This housing encloses the worm gear under a grease pump and carries the pump on its frame. Datum: middle of the sole, z up, x along the worm.
- Frame: two rails of steel angle 30 x 30 x 4, one leg flat under the foot, 245 over their heels; M8 bolts at x ±71.5, y ±105.5.
- Upright shaft at x = y = 0: bearing 30206 (62 across), underside at z 19. It pushes sideways with 3.8 kN, going round.
- Worm axis: y −65, z 84. Bearings 47 across; end plates seat at x ±78.5, with M5 screws on 60 at the +x end (three, one toward −y) and on 72 at the −x end (four, at 45°).
- Wheel: 108 across, hub 36 high, centred at z 84. It is lowered in past the 35 mm worm, laid 8 aside.
- Pump body: seats at z 145, register 116 x 10 with a 2 mm O-ring; M8 studs on 180, on the x and y axes, reach 18 down.
- Oil: 0.5 L, served from +y.
- 300 a year.

Two crossing bearing lines, an oil bath and a foot in one stiff piece call for a casting. I use grey iron, sand cast round a core, parted at y = 0 with 1° of draft, then milled and bored. The ends of the worm's tube stand clear of the drum, with their middle 65 off the parting, and would lock the pattern in the sand. An outside core behind each end, from the tube to the parting, forms that side.

The drum is 148 outside with a 10 mm wall. Its mouth of 112 passes the wheel with 2 to spare all round. The worm's tube is cored to 60, so the worm can lie 8 aside while the wheel comes down. The 47 bores run in from both end faces, and the end plates' spigots locate the bearings.

The foot bearing's 3.8 kN acts about 118 below the top joint, a moment of some 450 N m. The pump body therefore lies metal to metal on a flange 149 square. Nut seats under its corners leave 8.5 of iron and room for the nuts on the studs.

The foot, 180 x 245, bridges both rails. The drain starts in a well under the foot bearing, the lowest point, and runs to the back.

The part in FreeCAD (millimetres):

```python
"""Gear housing. Grey iron.

The finished part has its origin in the middle of the sole. Names that end in _Z, _TOP or _BOTTOM are heights above the floor, which lies 30 below the sole.
"""

import FreeCAD as App
import Part
from FreeCAD import Vector
from math import cos, radians, sin, tan

X, Y, Z = Vector(1, 0, 0), Vector(0, 1, 0), Vector(0, 0, 1)
PITCH = {4: 0.7, 5: 0.8, 6: 1, 8: 1.25, 16: 2}
CLEARANCE = {4: 4.5, 5: 5.5, 6: 6.6, 8: 9}
LEAD_IN = 1
EDGE_BREAK = 0.5  # on the castings' cut edges that a hand meets
ANGLE = 30
FRAME_W = 245
ANGLE_GAUGE = 17  # DIN 997: from the heel to the bolts, whose nuts then clear the angle's root
FOOT_BOLT_X, FOOT_BOLT_Y = 71.5, FRAME_W / 2 - ANGLE_GAUGE
MODULE = 2.5
TEETH = 40
WORM_PD = 30
WHEEL_PD = MODULE * TEETH
CENTRES = (WORM_PD + WHEEL_PD) / 2
WORM_Y, WORM_Z = -CENTRES, 114
WORM_BEARING = (20, 47, 15.25)
WORM_SHOULDER_X = 53.5
DRAFT, CAST_FILLET, CAST_EDGE = tan(radians(1)), 2.5, 3
FOOT_L, FOOT_TOP, FOOT_EDGE = 180, 43, 1.5
FOOT_T, TUBE_H = FOOT_TOP - ANGLE, WORM_Z - ANGLE
FOOT_CROWN = FOOT_T + FRAME_W / 2 * DRAFT  # the foot's top rises to the parting
WASHER_SEAT_X, WASHER_SEAT_Y, WASHER_SEAT_R = FOOT_BOLT_X - 10, FOOT_BOLT_Y - 20, 10
WASHER_FLAT_Y, WASHER_RUN_OUT = WASHER_SEAT_Y + WASHER_SEAT_R, 3
TUBE_D, COLLAR_D = 78, 93
COLLAR_ROOT_X, COLLAR_X, HOUSING_X = 51, 54, 78.5
PEDESTAL_R, PEDESTAL_TOE_R, PEDESTAL_TOE_H, PEDESTAL_TOP = 49, 58, 3.5, 55
DRUM_R, DRUM_BOTTOM, DRUM_KNEE_R = 74, 74, 14
HOUSING_TOP, HOUSING_WALL = 175, 10
SUMP_R, SUMP_Z, ROOM_R = 45, 64, DRUM_R - HOUSING_WALL
MOUTH_R, MOUTH_Z, TUBE_BORE, ROOM_X = 56, 160, 60, 52
END_THREAD = 5, 11  # size and depth, as for all tapped holes
SHIM_T = 0.5
OIL_PAD_W, OIL_PAD_Y, OIL_PAD_TOP = 28, 79, 152
DRAIN_Z, LEVEL_Z, FILLER_Z = 42, 112, 138
PLUG_D, PLUG_PITCH, PLUG_THREAD_L, PLUG_HOLE_L = 12, 1.5, 19, 34
SPOT_FACE_D, SPOT_FACE_L = 20, 2
DRAIN_Y, DRAIN_L, DRAIN_RIB_D = FRAME_W / 2 - SPOT_FACE_L, 100, 22  # the drain runs in a rib, from under the foot bearing to the back of the foot
FLANGE_W, FLANGE_R, FLANGE_T, FLANGE_ROOT_T, FLANGE_FILLET = 149, 100, 10.5, 11.5, 2
REGISTER_D, REGISTER_L, REGISTER_CHAMFER = 116, 10, 2.7
BODY_STUD_R = 90
BODY_STUD_D = 8
NUT_SEAT_Z, NUT_SEAT_D, NUT_SEAT_R = HOUSING_TOP - 8.5, 63, 112  # each nut's seat is a circle about a centre outside the flange
JACK_D, JACK_R, JACK_ANGLE = 6, 81.5, 11  # two screws in these threads lift the ring body off its register
SEAT_X = HOUSING_X + SHIM_T
ADAPTER_SCREW_R = 36
COVER_SCREW_R = 30
SPIGOT_L = SEAT_X - WORM_SHOULDER_X - WORM_BEARING[2]
COVER_MOUTH = 48, SPIGOT_L - 1.5  # diameter and depth of the bore's run-out at the cover's end
FOOT_BEARING = (30, 62, 17.25)
FOOT_SEAT_D = FOOT_BEARING[1] - 0.03
FOOT_WELL_D, FOOT_WELL_L = 52, 11
SHAFT_BOTTOM = 49


def put(at, way, x):
    """The place whose z runs along way."""
    return App.Placement(Vector(at), App.Rotation(x, way.cross(x), way, "ZXY"))


def pos(at):
    return App.Placement(Vector(at), App.Rotation())


def polar(r, angle, z=0):
    return Vector(r * cos(radians(angle)), r * sin(radians(angle)), z)


def circle(count, start=0):
    return [start + 360 * k / count for k in range(count)]


def corners(w, h):
    return [(i * w / 2, j * h / 2) for j in (-1, 1) for i in (-1, 1)]


def mirrored(points):
    """The points of an outline's right half, followed by those of its left one."""
    return [*points, *[(-p[0], *p[1:]) for p in points[::-1]]]


def outline(points, u=X, v=Y, origin=Vector()):
    """A face through points (u, v), or (u, v, radius) where the corner is rounded."""
    at = [origin + u * p[0] + v * p[1] for p in points]
    turns = []  # start, end and arc of each corner
    for i, p in enumerate(points):
        if len(p) == 2:
            turns.append((at[i], at[i], []))
            continue
        radius = p[2]
        back = (at[i - 1] - at[i]).normalize()
        ahead = (at[(i + 1) % len(at)] - at[i]).normalize()
        half = back.getAngle(ahead) / 2
        start = at[i] + back * (radius / tan(half))
        end = at[i] + ahead * (radius / tan(half))
        middle = at[i] + (back + ahead).normalize() * (radius / sin(half) - radius)
        turns.append((start, end, [Part.Arc(start, middle, end).toShape()]))
    edges = []
    for turn, following in zip(turns, turns[1:] + turns[:1]):
        edges += turn[2]
        edges.append(Part.LineSegment(turn[1], following[0]).toShape())
    return Part.Face(Part.Wire(edges))


def section(points, zero=0):
    """Half section (r, z) of a round piece whose origin lies at the height zero."""
    return outline([(p[0], p[1] - zero, *p[2:]) for p in points], X, Z)


def drilled(d, depth, thread, thread_depth):
    """The room of a hole from z = 0 downward, with the drill's point and the thread at its major diameter."""
    return section([(0, 0), (thread / 2, 0), (thread / 2, -thread_depth), (d / 2, -thread_depth),
                    (d / 2, -depth), (0, -depth - 0.3 * d)]).revolve(Vector(), Z, 360)


def tapped(size, depth):
    return drilled(round(size - PITCH[size], 1), depth + 3 * PITCH[size], size, depth)


def seat(d, depth, lead_in=LEAD_IN):
    """The room of a bore with its lead-in, from z = 0 downward."""
    return section([(0, 0), (d / 2 + lead_in, 0), (d / 2, -lead_in), (d / 2, -depth), (0, -depth)]).revolve(Vector(), Z, 360)


def rod(d, z0, z1):
    return Part.makeCylinder(d / 2, z1 - z0, Vector(0, 0, z0))


def cut(body, shape, *places):
    """Takes shape from body, at each place."""
    return body.cut([shape.transformed(place.toMatrix()) for place in places])


def new_edges(body, *parts):
    """The edges of body that none of its parts had."""
    old = Part.makeCompound([edge for part in parts for edge in part.Edges if not edge.Degenerated])
    found = []
    for edge in body.Edges:
        if edge.Degenerated:
            continue
        middle = edge.valueAt((edge.FirstParameter + edge.LastParameter) / 2)
        if old.distToShape(Part.Vertex(middle))[0] > 1e-4:
            found.append(edge)
    return found


FOOT_BOLTS = [pos((x, y, 0)) for x, y in corners(2 * FOOT_BOLT_X, 2 * FOOT_BOLT_Y)]
ADAPTER = put((-SEAT_X, WORM_Y, WORM_Z), Vector(-1, 0, 0), Vector(0, -1, 0))
COVER = put((SEAT_X, WORM_Y, WORM_Z), X, Vector(0, -1, 0))
ADAPTER_SCREWS = [pos(polar(ADAPTER_SCREW_R, a)) for a in circle(4, 45)]
COVER_SCREWS = [pos(polar(COVER_SCREW_R, a)) for a in circle(3)]
SOLE = pos((0, 0, -ANGLE))  # takes a place of the product to the gear housing's own axes
HOUSING_ENDS = [(SOLE * place * pos((0, 0, -SHIM_T)), screws) for place, screws in ((COVER, COVER_SCREWS), (ADAPTER, ADAPTER_SCREWS))]
TUBE_MIDDLE = Vector(0, WORM_Y, TUBE_H)
FOOT_PLAN = [(side * p[0], side * p[1], *p[2:]) for side in (1, -1) for p in ((FOOT_L / 2, -FRAME_W / 2, 3), (FOOT_L / 2 + FRAME_W / 2 * DRAFT, 0), (FOOT_L / 2, FRAME_W / 2, 3))]
FOOT_BROW = [(FOOT_L / 2 + (FRAME_W / 2 - y) * DRAFT, y, FOOT_CROWN - y * DRAFT if y < WASHER_FLAT_Y else FOOT_T)
             for y in (0, WASHER_FLAT_Y - WASHER_RUN_OUT, WASHER_FLAT_Y, FRAME_W / 2)]  # half of a long upper edge, from the parting over the washer's seat
OIL_PORTS = [put((0, y, z), Y, X) for y, z in ((DRAIN_Y, DRAIN_Z), (OIL_PAD_Y, LEVEL_Z), (OIL_PAD_Y, FILLER_Z))]
FLANGE_CORNERS, FLANGE_SIDES = circle(4), circle(4, 45)
BODY_STUDS, JACK_HOLES = [polar(BODY_STUD_R, a) for a in FLANGE_CORNERS], [polar(JACK_R, a) for a in circle(2, JACK_ANGLE)]


def oil_pad():
    """It stands on the foot, and is drafted from the parting."""
    face = OIL_PAD_Y + SPOT_FACE_L
    wires = []
    for y, grow in ((0, 2 * face * DRAFT), (face, 0)):
        side, top = OIL_PAD_W / 2 + grow, OIL_PAD_TOP - ANGLE + grow
        wires.append(outline([(-side, FOOT_T), (side, FOOT_T), (side, top), (-side, top)], X, Z, Y * y).OuterWire)
    pad = Part.makeLoft(wires, True, True)
    return pad.makeFillet(CAST_EDGE, [edge for edge in pad.Edges if edge.CenterOfMass.y > 1 and edge.CenterOfMass.z > FOOT_T + 1])


def housing_body():
    """The outside of the gear housing, with the origin in the middle of its sole."""
    half = FRAME_W / 2
    # Foot, drafted from the parting
    foot = outline([(-half, 0), (half, 0), (half, FOOT_T, FOOT_EDGE), (0, FOOT_CROWN), (-half, FOOT_T, FOOT_EDGE)],
                   Y, Z, X * -FOOT_L).extrude(X * (2 * FOOT_L))
    foot = foot.common(outline(FOOT_PLAN, X, Y, Z * -ANGLE).extrude(Z * (2 * ANGLE)))
    # Pedestal, wheel drum and top flange
    drum = section([(0, FOOT_TOP), (PEDESTAL_TOE_R, FOOT_TOP), (PEDESTAL_R, FOOT_TOP + PEDESTAL_TOE_H, 2 * CAST_FILLET), (PEDESTAL_R, PEDESTAL_TOP, 2 * CAST_FILLET),
                    (DRUM_R, DRUM_BOTTOM, DRUM_KNEE_R), (DRUM_R, HOUSING_TOP - FLANGE_ROOT_T, FLANGE_FILLET), (FLANGE_R, HOUSING_TOP - FLANGE_T),
                    (FLANGE_R, HOUSING_TOP), (0, HOUSING_TOP)], ANGLE).revolve(Vector(), Z, 360)
    drum = drum.rotated(Vector(), Z, 30)  # the seam lies off the flange's corners
    drum = foot.fuse(drum).removeSplitter()
    side = Part.makeBox(FLANGE_W / 2, 2 * FLANGE_R, HOUSING_TOP - WORM_Z, Vector(FLANGE_W / 2, -FLANGE_R, WORM_Z))
    drum = cut(drum, side, *[SOLE * App.Placement(Vector(), App.Rotation(Z, a)) for a in FLANGE_SIDES])
    # Pad for the oil plugs
    pad = oil_pad()
    body = drum.fuse(pad).removeSplitter()
    body = body.makeFillet(CAST_FILLET, new_edges(body, drum, pad))
    # Rib over the drain
    rib_l = half - DRUM_R
    rib = Part.makeCone(DRAIN_RIB_D / 2, DRAIN_RIB_D / 2 + rib_l * DRAFT, rib_l, Vector(0, half, DRAIN_Z - ANGLE), Vector(0, -1, 0))
    drum = body.fuse(rib).removeSplitter()
    # Worm tube with its two bearing collars
    tube = outline(mirrored([(HOUSING_X, 0), (HOUSING_X, COLLAR_D / 2), (COLLAR_X, COLLAR_D / 2, CAST_EDGE), (COLLAR_ROOT_X, TUBE_D / 2, 2 * CAST_FILLET)]),
                   X, Y, TUBE_MIDDLE).revolve(TUBE_MIDDLE, X, 360)
    body = drum.fuse(tube).removeSplitter()
    return body.makeFillet(CAST_FILLET, new_edges(body, drum, tube))


def housing_rims(body):
    """The outlines of the sole, the top face and the two end faces."""
    rims = []
    for at in (Vector(), Vector(0, 0, HOUSING_TOP - ANGLE), *[place.Base for place, _ in HOUSING_ENDS]):
        point = Part.Vertex(at)
        rims.append(min(body.Faces, key=lambda face: face.distToShape(point)[0]).OuterWire)
    return rims


def oil_room():
    """The cored room round wheel and worm; it narrows at the top to a rim for the ring body's register."""
    room = section([(0, SUMP_Z), (SUMP_R, SUMP_Z, 2 * CAST_FILLET), (ROOM_R, DRUM_BOTTOM + HOUSING_WALL / 2, 2 * CAST_FILLET),
                    (ROOM_R, MOUTH_Z - HOUSING_WALL / 2, 2 * CAST_FILLET),
                    (MOUTH_R, MOUTH_Z, CAST_EDGE), (MOUTH_R, HOUSING_TOP), (0, HOUSING_TOP)], ANGLE).revolve(Vector(), Z, 360)
    tube = outline(mirrored([(ROOM_X, 0), (ROOM_X, TUBE_BORE / 2, 2 * CAST_FILLET)]), X, Y, TUBE_MIDDLE).revolve(TUBE_MIDDLE, X, 360)
    return room.fuse(tube).removeSplitter()


housing = housing_body()
housing = housing.makeChamfer(EDGE_BREAK, [edge for rim in housing_rims(housing) for edge in rim.Edges])
housing = housing.cut(oil_room())
# Bearing seats and the register for the ring body
housing = cut(housing, seat(WORM_BEARING[1], HOUSING_X), *[place for place, _ in HOUSING_ENDS])
housing = cut(housing, seat(*COVER_MOUTH), HOUSING_ENDS[0][0])
housing = cut(housing, seat(FOOT_SEAT_D, SUMP_Z - SHAFT_BOTTOM), SOLE * pos((0, 0, SUMP_Z)))
housing = cut(housing, rod(FOOT_WELL_D, SHAFT_BOTTOM - FOOT_WELL_L, SHAFT_BOTTOM), SOLE)
housing = cut(housing, seat(REGISTER_D, REGISTER_L + 1, REGISTER_CHAMFER), SOLE * pos((0, 0, HOUSING_TOP)))
# Nut seats, stud holes and jacking threads in the flange
housing = cut(housing, rod(NUT_SEAT_D, HOUSING_TOP - FLANGE_ROOT_T, NUT_SEAT_Z), *[SOLE * pos(polar(NUT_SEAT_R, a)) for a in FLANGE_CORNERS])
for d, places in ((CLEARANCE[BODY_STUD_D], BODY_STUDS), (JACK_D, JACK_HOLES)):
    housing = cut(housing, rod(d, HOUSING_TOP - FLANGE_ROOT_T, HOUSING_TOP), *[SOLE * pos(p) for p in places])
# Tapped holes and oil ports
housing = cut(housing, tapped(*END_THREAD), *[place * p for place, screws in HOUSING_ENDS for p in screws])
for port, depth in zip(OIL_PORTS, (DRAIN_L, PLUG_HOLE_L, PLUG_HOLE_L)):
    housing = cut(housing, drilled(PLUG_D - PLUG_PITCH, depth, PLUG_D, PLUG_THREAD_L), SOLE * port)
housing = cut(housing, rod(SPOT_FACE_D, 0, SPOT_FACE_L), *[SOLE * p for p in OIL_PORTS])
# Foot holes; the foot's corners are skimmed level for the washers
housing = cut(housing, rod(CLEARANCE[8], 0, FOOT_T), *FOOT_BOLTS)
for i, j in corners(2, 2):
    level = [(j * WASHER_SEAT_Y, FOOT_T, WASHER_SEAT_R), (j * FRAME_W, FOOT_T), (j * FRAME_W, 2 * FOOT_T), (j * WASHER_SEAT_Y, 2 * FOOT_T)]
    housing = housing.cut(outline(level, Y, Z, X * (i * WASHER_SEAT_X)).extrude(X * (i * FOOT_L / 2)))
# The foot's long upper edges are broken
for i, j in corners(2, 2):
    bevel = [(-EDGE_BREAK - 1, 1), (1, 1), (1, -EDGE_BREAK - 1)]
    wires = [outline([(i * (x + u), z + v) for u, v in bevel], X, Z, Y * (j * y)).OuterWire for x, y, z in FOOT_BROW]
    housing = housing.cut(Part.makeLoft(wires, True, True))

result = housing.removeSplitter()
Part.show(result)
```
